A robot vacuum's battery pack, 135 by 38 by 38 mm with its long edges rounded to 9 mm, is pushed up into a bay from below and held there by a screwed cover. Between the pack's top and the bay's roof 1 mm is left for tolerances, and the pack must not rattle there when the robot drops off a sill. The pack's lead leaves through a slot in the roof that begins 52 mm left of the middle. One goes into each of 50,000 robots a year, and it must come out with the pack when that is changed.

The gap is small and its size uncertain, so something soft has to fill it without loading the cover. I cut a plain rectangle of foam from sheet with a steel-rule die; no mould is needed.

It is 1.5 mm thick and is squeezed to 1 mm, so it still presses if the gap grows by a few tenths. Between its rounded edges the pack has a flat only 20 mm wide, and the pad's 18 mm stay on it. Its length of 90 mm spreads the push along the cells and ends 7 mm short of the lead's slot. It is glued to the pack, so that both come out together.

The model, in OpenSCAD:

```openscad
// Battery pad, drawn in its place in the robot: the pack's middle is at x = 0, y = -78, its underside at z = 18.5 and its top at z = 56.5.
// The foam has its free thickness here, and so reaches 0.5 into the pack.

$fn = 96;

WALL = 2.5;
BELLY = 16;
FLOOR = BELLY + WALL;
BATTERY = [135, 38, 38];
BATTERY_Y = -78;

translate([-45, BATTERY_Y - 9, FLOOR + BATTERY[2] - 0.5])
    cube([90, 18, 1.5]);
```
